In a soldering gun's grip, an open box carries the trigger and its switches, 150,000 a year. Take x from its front, y from the trigger's axis and z from mid-thickness with the cover on; housing ribs 16.6 mm apart hold it, and fastener heads may stand 1 mm proud between them. The trigger has a 7 mm stem and a carriage 9.8 wide, x 1.7 to 18.2 at rest, with a 7 mm channel underneath and cams that reach y -7.9 and press the microswitches' rollers; it slides back 8.5 mm, where its finger piece meets the front under 100 N. A 6.4 mm return spring (5 to 10 N) at z 2.9 ends at x 28.4. A plunger at y 7.6, z 2.9, 3.2 mm thick with a 2.2 mm tail, has its spring seat at x 22. Two stacked microswitches, each 6.4 thick and 19.8 long, have 2.35 mm holes at x 18.25 and 27.75, y -22.1, and terminals pointing down. A flat cover closes it.

Everything should drop in from one side without force, so I make a deep tray that holds both spring seats and both trigger stops. The cover then only keeps things in. Flame-retardant PBT with glass suits live contacts, and all features open along one pull.

The floor is 1.6 mm thick; draft thins the walls from 1.55 mm at the rim to 1.46 mm at the floor. The front wall stops the carriage at rest and the finger piece at full pull. Rails on the floor guide the carriage in its channel, and two short ribs at the rear wall centre the return spring's end. Slots in the front wall and in a cross wall at x 22 take the plunger from above.

Two long pins carry both microswitches. Draft takes them from 2.3 mm at the root to 2 mm at the top, so the upper switch has more play. Pins and two short studs pass through the cover and are heat staked. An opening in the foot lets the terminals out.

The part in CadQuery (millimetres):

```python
"""Switch base. A tray with the seats of both springs and both stops of the trigger, so that it is loaded open and the cover goes on without force."""

import math
import cadquery as cq

RIB = 1.4
RIB_DRAFT = 0.6
PLAY = 0.2
WIDE_PLAY = 0.3
SWITCH_L, SWITCH_TOP, SWITCH_FOOT, SWITCH_Z, SWITCH_WALL, SWITCH_R, SWITCH_DRAFT, BAY_X, TRAVEL = 30, 13.2, -25, 6.5, 1.6, 2, 1, (11.2, 34.8), 8.5
STEM_W = 7
CARRIAGE = (1.7, 18.2)
CARRIAGE_W = 9.8
CHANNEL_W = 7
HOLLOW_X = 3.6
RAIL_Z = -3
SLIDE_PLAY = 0.15
CAM_Y = -7.7
SPRING_Z = 2.9
STEP_Y = 7.6
STEP_WALL_X = 22
PLUNGER_D = 3.2
PLUNGER_TAIL_D = 2.2
STUDS, STUD, PIN, STUD_BOSS_D = [(4, 11.4), (18, 11.4)], (1.8, 3, 0.8), (2, 3.2, 0.8), 3  # shank, staked head, its height
MICRO_X, MICRO_PRESSED = 23, 14.4  # with the play taken up, the cams hold the rollers midway between the operating point, 14.8, and the limit, 14
MICRO_PITCH = 9.5


def tan(degrees):
    return math.tan(math.radians(degrees))


MICRO_Y, SWITCH_CHIN = CAM_Y - MICRO_PRESSED, CAM_Y - 2 * PLAY - SWITCH_WALL
PINS = [(MICRO_X + s * MICRO_PITCH / 2, MICRO_Y) for s in (-1, 1)]
SWITCH_PLAN = [(0, SWITCH_TOP), (0, SWITCH_CHIN), (BAY_X[0], SWITCH_CHIN), (BAY_X[0], SWITCH_FOOT), (BAY_X[1], SWITCH_FOOT),
               (BAY_X[1], CAM_Y + SWITCH_L - BAY_X[1]), (SWITCH_L, CAM_Y), (SWITCH_L, SWITCH_TOP)]


def outline(z, inset=0):
    """The rounded switch plan at height z, shrunk by inset."""
    wire = cq.Wire.makePolygon([cq.Vector(x, y, 0) for x, y in SWITCH_PLAN], close=True)
    wire = wire.fillet2D(SWITCH_R, wire.Vertices())
    if inset:
        wire = wire.offset2D(-inset)[0]
    return wire.translate(cq.Vector(0, 0, z))


def prism(inset, z, draft):
    """The switch plan, shrunk by inset, from SWITCH_Z down to z, narrowing by the draft."""
    narrowing = (SWITCH_Z - z) * tan(draft)
    return cq.Workplane(obj=cq.Solid.makeLoft([outline(SWITCH_Z, inset), outline(z, inset + narrowing)]))


def rib(x0, x1, width, y, top=SWITCH_Z):
    """A rib on the floor, narrowing upward by the draft."""
    return (
        cq.Workplane("XY", origin=((x0 + x1) / 2, y, -SWITCH_Z))
        .rect(x1 - x0, width)
        .extrude(top + SWITCH_Z, taper=RIB_DRAFT)
    )


def opening(x0, x1, width, y=0, bottom=-SWITCH_Z):
    """An opening up to the rim, of the given size at its bottom, widening upward by the draft."""
    depth = SWITCH_Z - bottom
    widening = 2 * depth * tan(RIB_DRAFT)
    rim = cq.Plane(origin=((x0 + x1) / 2, y, SWITCH_Z), xDir=(1, 0, 0), normal=(0, 0, -1))
    return cq.Workplane(rim).rect(x1 - x0 + widening, width + widening).extrude(depth, taper=RIB_DRAFT)


def turned(profile):
    """A body of revolution about z through (r, z) corners."""
    return cq.Workplane("XZ").polyline(profile).close().revolve(360, (0, 0, 0), (0, 1, 0))


def stud(d, head_d, head_h, grip):
    """A drafted stud through a grip, d across at its top, with its staked head."""
    root = d + 2 * grip * tan(RIB_DRAFT)
    return turned([(0, 0), (root / 2, 0), (d / 2, grip), (head_d / 2, grip), (head_d / 2, grip + head_h), (0, grip + head_h)])


rear, low, top = SWITCH_L - SWITCH_WALL, CARRIAGE_W / 2 + WIDE_PLAY, SWITCH_TOP - 1

# the room in the switch base, and its openings for stem, plunger and terminals
base = (
    prism(0, -SWITCH_Z - SWITCH_WALL, SWITCH_DRAFT)
    .cut(prism(SWITCH_WALL - 0.05, -SWITCH_Z, RIB_DRAFT))
    .cut(opening(-1, SWITCH_WALL + 1, STEM_W + SLIDE_PLAY))
    .cut(opening(-1, SWITCH_WALL + 1, PLUNGER_D + 2 * SLIDE_PLAY, STEP_Y, SPRING_Z - PLUNGER_D / 2 - SLIDE_PLAY))
    .cut(opening(BAY_X[0] + SWITCH_WALL, BAY_X[1] - SWITCH_WALL, 2 * SWITCH_WALL + 1, SWITCH_FOOT))
)

for s in (-1, 1):  # rails for the carriage, and ribs that seat the spring
    base = base.union(rib(HOLLOW_X + TRAVEL + 2 * PLAY, rear + 1, RIB, s * ((CHANNEL_W - RIB) / 2 - SLIDE_PLAY), RAIL_Z))
    base = base.union(rib(CARRIAGE[1] + TRAVEL + 2 * PLAY, rear + 1, RIB, s * (CHANNEL_W + RIB - 2 * PLAY) / 2))

base = base.union(rib(STEP_WALL_X, STEP_WALL_X + SWITCH_WALL, top - low, (top + low) / 2))
base = base.cut(opening(STEP_WALL_X - 1, STEP_WALL_X + 2, PLUNGER_TAIL_D + 2 * SLIDE_PLAY, STEP_Y, SPRING_Z - PLUNGER_TAIL_D / 2 - SLIDE_PLAY))

boss_h = 2 * SWITCH_Z
boss = turned([(0, 0), (STUD_BOSS_D / 2, 0), (STUD_BOSS_D / 2 - boss_h * tan(RIB_DRAFT), boss_h), (0, boss_h)])
for x, y in STUDS:
    base = base.union(boss.translate((x, y, -SWITCH_Z)))
    base = base.union(stud(*STUD, SWITCH_WALL).translate((x, y, SWITCH_Z)))
for x, y in PINS:
    base = base.union(stud(*PIN, 2 * SWITCH_Z + SWITCH_WALL).translate((x, y, -SWITCH_Z)))

result = base
```
